A small gear has to pass a servo's torque to the elbow of a robot arm. Measure along its axis from the servo's collar, a flat ring 9 across.

The servo's output is a spline of 25 teeth, 5.9 across, that stands 5.5 above the collar. The mating wheel has 30 teeth of module 0.8. It is 7 wide, lies from 0 to 7, and runs at 20.0 centres. A flanged bush with an 8 mm bore supports the far end: its flange begins at 8.0 and its bore ends at 13.5. The bush, not the servo, fixes the distance between the gears.

Torque is 1.6 N m continuous and 4.9 at stall, in both directions, greased, behind covers. Yearly need: 120.

Centres of 20 and a 30-tooth wheel leave 20 teeth for this gear. At stall the tooth force is 4.9 / 0.008 = 612 N, which bends a tooth of 7 mm working width at about 340 MPa. Mild steel would yield, so I take 42CrMo4 bought quenched and tempered, good for 650. It is turned, hobbed and broached, with no hardening afterwards to distort it.

The toothed part is 7.8 wide. Shut in between collar and flange, 8.0 apart, it floats by 0.2 and needs no screw.

A journal of 7.97 goes on to 13.5 and fills the bush's whole length. The spline runs right through, so the broach has a way out; this still leaves 1 mm of wall in the journal. A countersink at the servo's end helps the spline in. The teeth are thinned for 0.1 of backlash.

CAD program (build123d, mm):

```python
"""Elbow pinion."""

import math
from collections import namedtuple
from functools import cache
from build123d import *

Y = Vector(0, 1, 0)
Z = Vector(0, 0, 1)
CUT = Mode.SUBTRACT
UPWARD = (Align.CENTER, Align.CENTER, Align.MIN)


def rod(at, along, d, length):
    return Solid.make_cylinder(d / 2, length, Plane(Vector(at), z_dir=along))


def flipped(points):
    return [(-p[0], *p[1:]) for p in points]


def pairs(*points):
    return [*points, *flipped(points)]


PITCH = {2: 0.4, 3: 0.5, 4: 0.7, 5: 0.8, 6: 1, 8: 1.25, 12: 1, 15: 1}
LEAD_IN = 0.4
Bore = namedtuple("Bore", "at along d depth kind blind sink stretch", defaults=[None])  # stretch: between the centres of a slot's ends
POINTED = "pointed"  # a blind hole that ends in the drill's point


def bores(kind, d, spots, along, depth, blind=False, sink=0):
    """Holes that enter at spots: "plain", "tap" or "ream". sink is the diameter of a countersink."""
    return [Bore(Vector(p), Vector(along), d, depth, kind, blind, sink) for p in spots]


def slot_body(section, length):
    """A hole's section, turned round both ends of a slot that runs along y."""
    end = Pos(0, length / 2) * Solid.revolve(section, 180, Axis.Z)
    flank = Solid.extrude(Pos(0, -length / 2) * section, Y * length)
    return end.fuse(flank, Rot(0, 0, 180) * end, Rot(0, 0, 180) * flank)


def drill(holes):
    """Cuts holes in the part that is being built. A blind thread ends in three pitches of tap drill."""
    for h in holes:
        run_out = 3 * PITCH[h.d] if h.kind == "tap" and h.blind else 0
        r, core = h.d / 2, (h.d - run_out / 3) / 2
        mouth = [(h.sink / 2, 0), (r, h.sink / 2 - r)] if h.sink else [(r, 0)]
        end = [(core, h.depth), (core, h.depth + run_out)] if run_out else []
        section = Wire.make_polygon([(u, 0, v) for u, v in [(0, 0), *mouth, (r, h.depth), *end, (0, h.depth + run_out + 0.28 * h.d * (h.blind == POINTED))]])
        if h.kind == "slot":
            add(Plane(h.at, h.stretch.cross(h.along), h.along) * slot_body(Face(section), h.stretch.length), mode=CUT)
        else:
            add(Plane(h.at, z_dir=h.along) * Solid.revolve(Face(section), 360, Axis.Z), mode=CUT)


Servo = namedtuple("Servo", "wide long high nose collar neck spline reach screw holes thread")
MEDIUM = Servo(25, 45, 35, 9, 9, 1, 5.9, 6.5, 3, (*pairs((9, 14), (9, 30)),), 3)
SPLINE_TEETH = 25
SPLINE_DEPTH = 0.25
Bush = namedtuple("Bush", "bore seat long flange")  # flanged, PTFE-lined; one carries the far end of each pinion, and sets its centre distance
JOURNAL_PLAY = 0.03
Stage = namedtuple("Stage", "module pinion wheel square bush")
ARM_STAGE = Stage(0.8, 20, 30, 12, Bush(8, 10, 5.5, 15))
BACKLASH = 0.1
PINION_WIDTH, PINION_FLOAT = 7.8, 0.2  # a pinion is shut in between its servo's collar and its bush's flange
PINION_HUB_D = 12


def teeth(module, count):
    """Involute teeth at 20 degrees, the first on +x."""
    pitch, tip, root = module * count / 2, module * (count / 2 + 1), module * (count / 2 - 1.25)
    base = pitch * math.cos(math.radians(20))
    involute = lambda r: math.tan(a := math.acos(min(base / r, 1))) - a
    half = lambda r: (math.pi * module - BACKLASH) / (4 * pitch) + involute(pitch) - involute(r)
    spot = lambda r, a: Vector(r * math.cos(a), r * math.sin(a))
    foot, edges = max(base, root), []
    for k in range(count):
        a = 2 * math.pi * k / count
        flanks = [[spot(r, a + s * half(r)) for r in (root, foot, (foot + 2 * pitch + tip) / 4, tip)] for s in (-1, 1)]
        for flank in flanks:
            edges += [Edge.make_three_point_arc(*flank[1:])] + ([Edge.make_line(*flank[:2])] if foot > root else [])
        edges.append(Edge.make_three_point_arc(flanks[0][3], spot(tip, a), flanks[1][3]))
        edges.append(Edge.make_three_point_arc(flanks[1][0], spot(root, a + math.pi / count), spot(root, a + 2 * math.pi / count - half(root))))
    return Face(Wire(edges))


def serration(d):
    """Corners of a servo's 25-tooth spline."""
    return [((d / 2 - SPLINE_DEPTH * (k % 2)) * math.sin(math.pi * k / SPLINE_TEETH), (d / 2 - SPLINE_DEPTH * (k % 2)) * math.cos(math.pi * k / SPLINE_TEETH)) for k in range(2 * SPLINE_TEETH)]


def spline(d):
    return Face(Wire.make_polygon(serration(d)))


def journal(stage):
    """Diameter and length of the end of a pinion that runs in the bush."""
    return stage.bush.bore - JOURNAL_PLAY, PINION_FLOAT + stage.bush.long


def spline_mouth(servo, z=0):
    """A lead-in for the servo's output."""
    return bores("plain", servo.spline - 2 * SPLINE_DEPTH - 0.1, [(0, 0, z)], Z, 1, sink=servo.spline + LEAD_IN)


def pinion(stage, servo, hub=0):
    """From the servo's collar outward: a hub if it has one, the teeth, and the journal."""
    d, length = journal(stage)
    with BuildPart() as gear:
        extrude(Pos(0, 0, hub) * teeth(stage.module, stage.pinion), PINION_WIDTH, dir=Z)
        if hub:
            Cylinder(PINION_HUB_D / 2, hub, align=UPWARD)
        add(rod((0, 0, hub + PINION_WIDTH), Z, d, length))
        chamfer(gear.edges().sort_by(Axis.Z)[-1], LEAD_IN)
        extrude(spline(servo.spline), hub + PINION_WIDTH + length, dir=Z, mode=CUT)
        drill(spline_mouth(servo))
    return gear.part


@cache
def make_elbow_pinion():
    return pinion(ARM_STAGE, MEDIUM)


result = make_elbow_pinion()
```
